Four AAA cells lie head to tail in a toy's battery well, and three plates link them in series. Design that plate, 150,000 a year.

Measure from the well's floor and from the middle between the two cells that the plate joins. The cells' axes are at x = ±5.4 mm, 5.15 mm above the floor. At x = −5.4 we solder on a coil spring, 4 mm outside and 3.2 mm inside. At x = 5.4 a cell's 3.7 mm button presses on bare metal.

The plate drops into a groove in ABS, 20.5 mm wide at the floor, 0.45 mm thick and 9 mm deep. Nothing else holds it, and it must not lift out when a child changes the cells. It carries about 1 A, and the cells may leak now and then.

The plate only has to be flat, conduct and stay put. I stamp it from 0.4 mm DC01 steel strip and plate it with nickel, for soldering the spring and against corrosion.

It is 20.4 mm wide and 9 mm high, so it slides into the groove with 0.05 mm a side. To hold it, each end has a barb that starts 2 mm above the floor edge and stands out 0.3 mm at 3.5 mm. The slope lets the plate go down, and the square upper shoulder bites some 0.2 mm into the ABS when it is pulled up. That saves a screw or a separate clip.

The die needs a pilot hole, 1.5 mm across. I place it on the axis at x = −5.4, inside the spring's coil, so the other cell's button presses on whole metal.

The model, in OpenSCAD:

```openscad
// Bridge contact.

$fn = 96;

RIB = 1.2;
CELL_D = 10.3;
CELL_PITCH = 10.8;
CONTACT_THICK = 0.4;
CONTACT_HEIGHT = 9;
CONTACT_CORNER = 0.6;
CONTACT_PILOT = 1.5;
BARB = [0.3, 2, 3.5];  // stands out, starts, ends

contact_width = 2 * CELL_PITCH - RIB;
pilot_place = [-CELL_PITCH / 2, CELL_D / 2];

// A contact plate that stands on the x axis, with two barbs; its pilot hole lies on a cell's axis.
module contact_blank() {
    difference() {
        union() {
            translate([0, CONTACT_HEIGHT / 2])
                offset(r = CONTACT_CORNER)
                    offset(delta = -CONTACT_CORNER)
                        square([contact_width, CONTACT_HEIGHT], center = true);
            polygon(concat(barb(1), [barb(-1)[1], barb(-1)[0]]));
        }
        translate(pilot_place)
            circle(d = CONTACT_PILOT);
    }
}

// The corners of a bridge contact's barb, which bites into the end of its groove.
function barb(side) =
    let (edge = contact_width / 2)
    [[side * edge, BARB[1]], [side * (edge + BARB[0]), BARB[2]]];

linear_extrude(height = CONTACT_THICK)
    contact_blank();
```
